Under each foot of a shuffling toy robot, two rollers let the foot glide forward, and the front one must lock when the foot is pushed back. One part serves in both places. It turns on a fixed 2 mm steel axle in an opening 16.8 mm long and 13 mm wide. From one end of the roller as datum, a soft tread 12 mm across and 12 mm long covers the first 12 mm. A pawl 2.9 mm thick works between 13.1 and 16 mm. It pivots 9 mm behind the axle, and its tip comes to rest 4.2 mm from the axle's centre. The tread's grip puts up to 0.02 N m on the locked roller. The robot shouldn't roll back more than 3 mm before it locks. Dust gets in, and 400,000 are needed a year.

With a 12 mm tread, 13 ratchet teeth limit the roll-back to π × 12/13 = 2.9 mm. Twelve would already allow 3.1 mm.

The teeth rise from 4.1 to 5.2 mm radius. The root clears the pawl's tip by 0.1 mm, and the tips stay 0.8 mm below the tread's surface, off the floor. Each tip overhangs its root by 3° about the axle, so the load draws the pawl in instead of throwing it out. At a radius of about 4.7 mm, 0.02 N m is only 4.3 N on a tooth.

I mould hub and ratchet in one piece of acetal, which runs on steel without oil. The hub is 7.8 mm across at its free end, with a chamfer to start the tread, and widens slightly toward the ratchet, which serves as the tread's stop.

The 2.15 mm bore is formed by two tapered pins that meet in the middle of the 16 mm length, so it runs on a short waist.

The part in OpenSCAD (millimetres):

```openscad
// Roller. Its axis is Z and the origin is the middle of its length: the end from which the brief measures, the hub's free end, is at z = -8.

$fn = 96;

PIN_DRAFT = 0.6;  // degrees, bore and hub
RUN_BORE = 2.15;
ROLLER_L = 16;
ROLLER_HUB_D = 7.8;
HUB_CHAMFER = 0.4;
TREAD_L = 12;
RATCHET_TEETH = 13;
RATCHET_TIP = 5.2;
RATCHET_ROOT = 4.1;
RATCHET_FACE = 63;
RATCHET_HOOK = 3;  // the teeth lean over by this angle, so that the load draws the pawl in
eps = 0.01;

pitch = 360 / RATCHET_TEETH;

function polar(r, degrees) = [r * cos(degrees), r * sin(degrees)];

// The hub widens from its free end and runs into the ratchet by eps.
module hub() {
    r = ROLLER_HUB_D / 2;
    long = TREAD_L + eps;
    translate([0, 0, -ROLLER_L / 2])
        rotate_extrude()
            polygon([
                [0, 0],
                [r - HUB_CHAMFER, 0],
                [r + HUB_CHAMFER * sin(PIN_DRAFT), HUB_CHAMFER * cos(PIN_DRAFT)],
                [r + long * tan(PIN_DRAFT), long],
                [0, long]
            ]);
}

module ratchet() {
    translate([0, 0, TREAD_L - ROLLER_L / 2])
        linear_extrude(height = ROLLER_L - TREAD_L)
            polygon([
                for (k = [0 : RATCHET_TEETH - 1], p = [[RATCHET_ROOT, 0], [RATCHET_TIP, RATCHET_HOOK]])
                    polar(p[0], RATCHET_FACE + k * pitch - p[1])
            ]);
}

// A bore along Z that two tapered pins form, which meet at its waist.
module bearing(start, waist, end, d) {
    rotate_extrude()
        polygon([
            [0, start],
            [d / 2 + (waist - start) * tan(PIN_DRAFT), start],
            [d / 2, waist],
            [d / 2 + (end - waist) * tan(PIN_DRAFT), end],
            [0, end]
        ]);
}

difference() {
    union() {
        hub();
        ratchet();
    }
    bearing(-ROLLER_L, 0, ROLLER_L, RUN_BORE);
}
```
